- Bottom plate of a small quadcopter's body. It carries the circuit boards and passes landing loads from the undercarriage to the side walls.
- Datum: body centre line, y towards the tail from the middle of the four motors.
- Walls: inner faces 43.6 mm apart, 1.2 mm thick, running from y = −70.7 to 57. Each has slots 11 × 1.4 mm at y = −58, −29, 2 and 32.5. Screwed ties pull the walls inward against this plate.
- Undercarriage: two moulded bows under this plate, on M2 screws at x = ±16.5, y = −29 and 32.5, about 7 N upward at each. The rear bow's gate mark faces the plate near the centre line and must stay clear of it.
- Boards: M3 holes 30.5 mm square, centred at y = 11.
- A flight camera is tied down between y = −70 and −48.
- Every gram counts. 3,000 a year.

The walls' slots suggest a flat plate with tabs, so I rout it from 1.2 mm phenolic laminate, which enters a 1.4 mm slot by hand.

- **Width:** 43.6 mm at the shoulders, with a finish cut, because the walls clamp on this edge and it sets the body's width.
- **Tabs:** four a side, 10 mm long, two of them beside the undercarriage screws so that landing loads reach the walls directly. Holes of 1.8 mm at their roots let the shoulders seat, since a round cutter leaves no sharp inside corner.
- **Openings:** a front hatch 29.4 mm wide and 36 mm long, a slot between the board holes, a 13 mm eye and a tail window save mass. Small lugs in the hatch keep 2.7 mm of laminate beside the front screw holes.
- **Nose:** two pairs of slots and a curved one take the camera's ties.

The model, in CadQuery:

```python
"""Floor."""

import math

import cadquery as cq

PLATE_T = 1.2
LEAD_IN = 0.3
M2_CLEAR = 2.2
M3_CLEAR = 3.2
BODY_W = 46
INNER_W = BODY_W - 2 * PLATE_T
TAB_L, RELIEF_D = 10, 1.8
BOW_YS = (-29, 32.5)
FLOOR_TABS = (-58, 2, *BOW_YS)  # one at each landing bow
SCALLOP_W, SCALLOP_DEPTH = 23, 2.2
FLOOR_FRONT = -70.3
FLOOR_REAR = 54.5
NOSE_SLOTS, NOSE_SLOT_X = ((-64, 11, 3), (-50.3, 9.6, 2.2)), 11.2  # y, length, width
ARC_SLOT_Y, ARC_SLOT_R, ARC_SLOT_SPAN, ARC_SLOT_W = -54.8, 9, 48, 2.8
HATCH_W, HATCH_FRONT, HATCH_R = 29.4, -44, 2
HATCH_REAR = -8
HATCH_LUG_L, HATCH_LUG_W, HATCH_LUG_R = 7, 2, 1  # carry the floor round the front bow's screws
STACK_Y, STACK_PITCH = 11, 30.5  # flight controller, 30.5 mm square, M3: its stack slides in at the open tail and is screwed from below
STACK_SLOT_L, STACK_SLOT_W = 17, 9
TAIL_WINDOW_Y, TAIL_WINDOW_L, TAIL_WINDOW_W = 43.5, 28, 11
FLOOR_EYE_Y, FLOOR_EYE_D = 29, 13  # lightens the floor and clears the rear bow's gate mark
BOW_SCREW_PITCH = 33


def tabbed_blank(front, rear, tabs):
    """The plate's outline: a strip between the walls, with tabs that are relieved at the root, and a scalloped front edge."""
    outline = (
        cq.Workplane("XY")
        .moveTo(-SCALLOP_W / 2, front)
        .threePointArc((0, front + SCALLOP_DEPTH), (SCALLOP_W / 2, front))
    )
    # up the right side, then down the left
    for s, start, end in ((1, front, rear), (-1, rear, front)):
        wall, tip = s * INNER_W / 2, s * BODY_W / 2
        relief, lead = s * RELIEF_D / 2, s * LEAD_IN
        outline = outline.lineTo(wall, start)
        for y in sorted(tabs, reverse=s < 0):
            y0, y1 = y - s * TAB_L / 2, y + s * TAB_L / 2
            outline = (
                outline.lineTo(wall, y0 - 2 * relief)
                .threePointArc((wall - relief, y0 - relief), (wall, y0))
                .lineTo(tip - lead, y0)
                .tangentArcPoint((tip, y0 + lead), relative=False)
                .lineTo(tip, y1 - lead)
                .tangentArcPoint((tip - lead, y1), relative=False)
                .lineTo(wall, y1)
                .threePointArc((wall - relief, y1 + relief), (wall, y1 + 2 * relief))
            )
        outline = outline.lineTo(wall, end)
    return outline.close()


floor = tabbed_blank(FLOOR_FRONT, FLOOR_REAR, FLOOR_TABS).extrude(PLATE_T)

for y, length, width in NOSE_SLOTS:
    floor = floor.pushPoints([(-NOSE_SLOT_X, y), (NOSE_SLOT_X, y)]).slot2D(length, width).cutThruAll()

arc_y = ARC_SLOT_Y - ARC_SLOT_R
outer, inner = ARC_SLOT_R + ARC_SLOT_W / 2, ARC_SLOT_R - ARC_SLOT_W / 2
sin, cos = math.sin(math.radians(ARC_SLOT_SPAN / 2)), math.cos(math.radians(ARC_SLOT_SPAN / 2))
arc_slot = (
    cq.Workplane("XY")
    .moveTo(-outer * sin, arc_y + outer * cos)
    .threePointArc((0, arc_y + outer), (outer * sin, arc_y + outer * cos))
    .tangentArcPoint((inner * sin, arc_y + inner * cos), relative=False)
    .threePointArc((0, arc_y + inner), (-inner * sin, arc_y + inner * cos))
    .tangentArcPoint((-outer * sin, arc_y + outer * cos), relative=False)
    .close()
    .extrude(PLATE_T)
)

side, lug, lug_front, lug_rear = HATCH_W / 2, HATCH_W / 2 - HATCH_LUG_W, BOW_YS[0] - HATCH_LUG_L / 2, BOW_YS[0] + HATCH_LUG_L / 2
right = [
    (side, HATCH_FRONT),
    (side, lug_front - HATCH_LUG_W),
    (lug, lug_front),
    (lug, lug_rear),
    (side, lug_rear + HATCH_LUG_W),
    (side, HATCH_REAR),
]
corners = [*right, *[(-x, y) for x, y in reversed(right)]]
hatch = (
    cq.Workplane("XY")
    .polyline(corners)
    .close()
    .extrude(PLATE_T)
    .edges("|Z and (not (<Y or >Y))")
    .fillet(HATCH_LUG_R)
    .edges("|Z and (<Y or >Y)")
    .fillet(HATCH_R)
)

stack_screws = [(x * STACK_PITCH / 2, STACK_Y + y * STACK_PITCH / 2) for x in (-1, 1) for y in (-1, 1)]
bow_screws = [(x * BOW_SCREW_PITCH / 2, y) for x in (-1, 1) for y in BOW_YS]

result = (
    floor.cut(arc_slot)
    .cut(hatch)
    .pushPoints([(0, STACK_Y)])
    .slot2D(STACK_SLOT_L, STACK_SLOT_W, 90)
    .cutThruAll()
    .pushPoints([(0, TAIL_WINDOW_Y)])
    .slot2D(TAIL_WINDOW_L, TAIL_WINDOW_W)
    .cutThruAll()
    .pushPoints(stack_screws)
    .circle(M3_CLEAR / 2)
    .cutThruAll()
    .pushPoints(bow_screws)
    .circle(M2_CLEAR / 2)
    .cutThruAll()
    .pushPoints([(0, FLOOR_EYE_Y)])
    .circle(FLOOR_EYE_D / 2)
    .cutThruAll()
)
```
